Two nested disc springs, 40 mm outside and 20.4 mm inside, press down with 16 kN on the edge of their bore, and this part must spread that line load onto a brittle epoxy insulator. The insulator is 37.5 mm across, with a centring spigot 15.6 mm in diameter and 2.5 mm tall, and needs at least 3 mm of free rim. No more than 3 mm is available between insulator and springs. The loaded springs are 5.35 mm high; above them lies a clamp plate with a 20.4 mm bore, which must be centred too. A plastic bolt well 14 mm across hangs down the middle to 3.9 mm above the insulator's main face. There are two per module, so 40,000 a year.

The springs' edge brings 16,000 / (π × 20.4) = 250 N per millimetre, which calls for hard steel: 42CrMo4, turned in one chucking, hardened and ground flat underneath.

A flange 30 mm across and 2.8 mm thick turns the line load into a mean pressure of 16,000 / 506 = 32 MPa on the insulator. It leaves about 3.7 mm of free rim.

The neck is 19.9 mm across, with 0.25 mm play a side in the springs. It rises 7 mm above the flange, past the 5.35 mm of springs, and enters the plate by 1.65 mm, so one part centres both. A 0.2 mm radius relieves the neck's root and a 0.5 mm chamfer leads the springs on.

The 16 mm bore fits the spigot and gives the bolt well 1 mm all round.

CAD program (FreeCAD, mm):

```python
"""Load washer. The flange spreads the springs' edge load; the neck guides them and enters the clamp plate."""

import math

import FreeCAD as App
import Part
from FreeCAD import Vector

WASHER_D, WASHER_T, WASHER_BORE = 30, 2.8, 16
GUIDE_D, GUIDE_H, GUIDE_R, GUIDE_CHAMFER = 19.9, 7, 0.2, 0.5

bore, rim, neck, top = WASHER_BORE / 2, WASHER_D / 2, GUIDE_D / 2, WASHER_T + GUIDE_H

outline = Part.makePolygon([
    Vector(neck, 0, WASHER_T + GUIDE_R),
    Vector(neck, 0, top - GUIDE_CHAMFER),
    Vector(neck - GUIDE_CHAMFER, 0, top),
    Vector(bore, 0, top),
    Vector(bore, 0, 0),
    Vector(rim, 0, 0),
    Vector(rim, 0, WASHER_T),
    Vector(neck + GUIDE_R, 0, WASHER_T),
])
mid = GUIDE_R * (1 - math.sqrt(0.5))
root_fillet = Part.Arc(
    Vector(neck + GUIDE_R, 0, WASHER_T),
    Vector(neck + mid, 0, WASHER_T + mid),
    Vector(neck, 0, WASHER_T + GUIDE_R),
).toShape()

profile = Part.Face(Part.Wire(outline.Edges + [root_fillet]))
washer = profile.revolve(Vector(0, 0, 0), Vector(0, 0, 1), 360)

result = washer
Part.show(result)
```
